We need one backbone for a four-wheeled rover. Datum is its centre: x across, y along, z up.

Sides: wheel brackets 152 high seat at y = 0, ±300, ±600, ±885. Each has M6 screws at ±90 and z = 0, ±57; 6 mm dowels at ±30, z = 0; 40 mm cable holes at z = ±31. End plugs are screwed from outside at y ±975, z ±57.

Top, M6: x ±28 at y -527.5, -407.5, -287.5; x ±55 at y ±50, ±145; x ±22 at y 470, 750. Cable ports, 35 mm: (24, -675), (42, -200), (0, 420), (0, 800).

Posts of 20 mm slide down inside at x ±50, y 470 and 750. An 8 mm spring rod at y 610 ends in M6 on the floor.

Steered tyres come within 79 mm of the centreline. Load: 240 kg midway between axles 1,200 apart; 980 N m per bracket. Dry sand.

The posts need 120 mm clear inside, and the tyres allow 158 mm outside. A 152.4 mm square tube with a 9.5 mm wall fits both: 133.4 mm inside, and flat sides as high as the brackets.

Strength does not set the wall. The ballast gives 2,354 N x 1.2 m / 4 = 706 N m, and the plain section's modulus of 243,600 mm³ keeps that at 3 MPa, so there is ample room for holes. Threads set it: 9.5 mm is 1.6 diameters of M6, so screws go straight into the wall without inserts or nuts that nobody could reach.

The tube is 6061-T6, sawn to 2,006 mm, which leaves 28 mm beyond the last screws. Both sides carry the same pattern, so a bracket fits either side at any station. At the ends, the holes at ±975 and z ±57 are clearance holes for the plugs' screws. A bracket at ±885 shares two of them: there the plug's own screws come out, and M6 x 25 screws go through the bracket's 8 mm back and the wall, 7 mm into the plug's threads. The posts get 21 mm holes in the top only; they stand on the floor.

The model, in build123d:

```python
"""Spine."""

from build123d import *

CLEAR = {3: 3.4, 4: 4.5, 5: 5.5, 6: 6.6, 8: 9, 10: 10.5}
TIGHT = 0.02  # a dowel's hole is so much under size
SPINE, SPINE_L = 152.4, 2006
SPINE_WALL = 9.5
STATIONS = (-885, -600, -300, 0, 300, 600, 885)
INNER_COLUMN, OUTER_COLUMN, ROW = 30, 90, 57
CABLE_HOLE, CABLE_ROW = 40, 31
TOP_PORTS = ((24, -675), (42, -200), (0, 420), (0, 800))  # where the harness enters the spine
TOP_PORT = 35
RAIL_X = 55
RAIL_SCREWS = (-145, -50, 50, 145)
RACK_Y = (-585, -230)
RACK_T = 6
FOOT_PITCH = 120
BOX_Y = 610
POST_D = 20
POST_X = 50
POST_Y = 140
POST_BAR_SCREW = 22
STRUT_HOLE = 12


def grid(x, y):
    return [(x, y), (-x, y), (-x, -y), (x, -y)]


STATION_DOWELS = [(side * INNER_COLUMN, 0) for side in (1, -1)]
PLUG_SCREW_Y = STATIONS[-1] + OUTER_COLUMN
POSTS = [(x, BOX_Y + y) for x, y in grid(POST_X, POST_Y)]
RACK_MIDDLE = sum(RACK_Y) / 2
FOOT_SCREWS = [RACK_MIDDLE + k * FOOT_PITCH for k in (-1, 0, 1)]
FOOT_X = RACK_T / 2 + 25


def side_holes():
    """In y and z, alike in both sides: tapped M6, for dowels, for the plugs' screws, for cables."""
    pattern = [(y + dy, z) for y in STATIONS for dy in (-OUTER_COLUMN, -INNER_COLUMN, INNER_COLUMN, OUTER_COLUMN) for z in (-ROW, 0, ROW)]
    dowels = [(y + dy, z) for y in STATIONS for dy, z in STATION_DOWELS]
    plain = grid(PLUG_SCREW_Y, ROW)
    return [p for p in pattern if p not in dowels + plain], dowels, plain, [(y, z) for y in STATIONS for z in (CABLE_ROW, -CABLE_ROW)]


def top_threads():
    rows = [(side * x, y) for x, row in ((FOOT_X, FOOT_SCREWS), (RAIL_X, RAIL_SCREWS)) for side in (1, -1) for y in row]
    return rows + [(x, BOX_Y + y) for x, y in grid(POST_BAR_SCREW, POST_Y)]


with BuildPart() as spine:
    with BuildSketch(Plane.XZ):
        Rectangle(SPINE, SPINE)
        Rectangle(SPINE - 2 * SPINE_WALL, SPINE - 2 * SPINE_WALL, mode=Mode.SUBTRACT)
    extrude(amount=SPINE_L / 2, both=True)
    with BuildSketch(Plane.YZ):
        for spots, d in zip(side_holes(), (6, 6 - TIGHT, CLEAR[6], CABLE_HOLE)):
            with Locations(*spots):
                Circle(d / 2)
    extrude(amount=SPINE, both=True, mode=Mode.SUBTRACT)
    with BuildSketch():
        for spots, d in ((top_threads(), 6), (POSTS, POST_D + 1), (TOP_PORTS, TOP_PORT), ([(0, BOX_Y)], STRUT_HOLE)):
            with Locations(*spots):
                Circle(d / 2)
    extrude(amount=SPINE, mode=Mode.SUBTRACT)
    with Locations((0, BOX_Y)):
        Hole(3)

result = spine.part
```
